Outer body of a recirculating ball bushing for an 8 mm shaft. Datum: axis and mid-length.

- Housing: 15 H7; length 24 mm. Two DIN 471 rings, 15 x 1: grooves 1.1 mm wide, root 14.3 mm, 17.5 mm over outer walls.
- Balls: 1.588 mm. Four loaded rows, 90° apart, roll between shaft and sleeve, within ±7.2 mm. Each turns sideways and returns with centres 5.764 mm from the axis, 33.7° round.
- Retainer: 20.7 mm long, 11.136 mm across, with four lobes of 2.7 mm radius centred 3.838 mm out over the return rows. It enters endwise, mustn't turn, and needs 0.1 mm end play between the seals.
- Seals: pushed in from each end. Steel back 13 mm; rubber rim 14 mm when free, 0.45 to 0.6 mm above the back; height 1.3 mm, all inside.
- Load: 380 N midway between two rows of nine balls, so 30 N a ball, at most 5,300 MPa; greased, dry.
- 500,000 a year.

Balls roll directly on this part, so it is 100Cr6, hardened to about 60 HRC. At 30 N the hollow track sees roughly 4,700 MPa, inside the limit. I turn it from annealed tube, broach it, harden it, then grind the outside and the tracks.

The tracks are 8 + 2 × 1.588 = 11.176 mm across and straight for 14.7 mm. A 5 mm crown and a 15° flare then let each ball out of its load gradually.

Four reliefs of 2.8 mm radius clear the returning balls by 0.08 mm and the retainer's lobes by 0.1 mm, which also keys the retainer. They leave 0.51 mm under the ring grooves, the thinnest wall. The 13.4 mm mouth lies just outside them, so the broach runs straight through.

Shoulders at ±10.4 mm give the retainer its 0.1 mm of end play. Beside each, a groove 13.8 mm across and 0.9 mm wide takes the seal's rim. The mouth opens to 13.6 mm at the end to lead the seal in.

The part in FreeCAD (millimetres):

```python
"""Sleeve."""

from math import atan2, cos, degrees, hypot, radians, sin, sqrt, tan

import FreeCAD as App
import Part
from FreeCAD import Vector

SHAFT_D = 8
OUTER_D = 15
LENGTH = 24
CORNER_R = 0.4
GROOVE_D = 14.3
GROOVE_W = 1.1
GROOVE_SPAN = 17.5
CIRCUITS = 4
BALL_D = 1.588  # 1/16 inch, hardened bearing steel, graded to suit each sleeve
BALL_PITCH = 1.6
TURN_BALLS = 3
PITCH_R = (SHAFT_D + BALL_D) / 2
TURN_STEP = 180 / TURN_BALLS
TURN_R = BALL_PITCH / 2 / sin(radians(TURN_STEP / 2))
RETURN_R = hypot(PITCH_R, 2 * TURN_R)
RETURN_ANGLE = degrees(atan2(2 * TURN_R, PITCH_R))
LAND_D = SHAFT_D + 2 * BALL_D  # ground tracks of the loaded rows
LAND_L = 14.7  # straight under the whole row
CROWN_R = 5  # ground with the land; it eases each ball into its load
FLARE_ANGLE = 15  # gives the turning balls room
FLARE_Z = LAND_L / 2 + CROWN_R * tan(radians(FLARE_ANGLE / 2))
SEAT_Z = 10.4  # the shoulder on which the seal sits
SEAT_D = 13.8  # groove for the seal's rim
SEAT_W = 0.9
FLARE_D = LAND_D + 2 * (SEAT_Z - FLARE_Z) * tan(radians(FLARE_ANGLE))
RELIEF_R = 2.8
RELIEF_PLAY = 0.08  # over the returning balls
RELIEF_AT = RETURN_R + BALL_D / 2 + RELIEF_PLAY - RELIEF_R
MOUTH_D = 13.4
MOUTH_EDGE_D = 13.6
MOUTH_LEAD = 0.2

end = LENGTH / 2


def crown_point(angle):
    a = radians(angle)
    return Vector(LAND_D / 2 + CROWN_R * (1 - cos(a)), 0, LAND_L / 2 + CROWN_R * sin(a))


corner_mid = Vector(OUTER_D / 2 - CORNER_R * (1 - sqrt(0.5)), 0,
                    end - CORNER_R * (1 - sqrt(0.5)))
outside = [
    crown_point(0),
    Vector(LAND_D / 2, 0, 0),
    Vector(OUTER_D / 2, 0, 0),
    Vector(OUTER_D / 2, 0, GROOVE_SPAN / 2 - GROOVE_W),
    Vector(GROOVE_D / 2, 0, GROOVE_SPAN / 2 - GROOVE_W),
    Vector(GROOVE_D / 2, 0, GROOVE_SPAN / 2),
    Vector(OUTER_D / 2, 0, GROOVE_SPAN / 2),
    Vector(OUTER_D / 2, 0, end - CORNER_R),
]
inside = [
    Vector(OUTER_D / 2 - CORNER_R, 0, end),
    Vector(MOUTH_EDGE_D / 2, 0, end),
    Vector(MOUTH_D / 2, 0, end - MOUTH_LEAD),
    Vector(MOUTH_D / 2, 0, SEAT_Z + SEAT_W),
    Vector(SEAT_D / 2, 0, SEAT_Z + SEAT_W),
    Vector(SEAT_D / 2, 0, SEAT_Z),
    Vector(FLARE_D / 2, 0, SEAT_Z),
    crown_point(FLARE_ANGLE),
]
wall = Part.Face(Part.Wire([
    Part.makePolygon(outside),
    Part.Arc(outside[-1], corner_mid, inside[0]).toShape(),
    Part.makePolygon(inside),
    Part.Arc(inside[-1], crown_point(FLARE_ANGLE / 2), outside[0]).toShape(),
]))
half = wall.revolve(Vector(0, 0, 0), Vector(0, 0, 1), 360)
sleeve = half.fuse(half.mirror(Vector(0, 0, 0), Vector(0, 0, 1))).removeSplitter()

reliefs = []  # reliefs over the returning balls
for i in range(CIRCUITS):
    a = radians(RETURN_ANGLE + i * 360 / CIRCUITS)
    reliefs.append(Part.makeCylinder(
        RELIEF_R, LENGTH, Vector(RELIEF_AT * cos(a), RELIEF_AT * sin(a), -end)))

result = sleeve.cut(reliefs).removeSplitter()
Part.show(result)
```
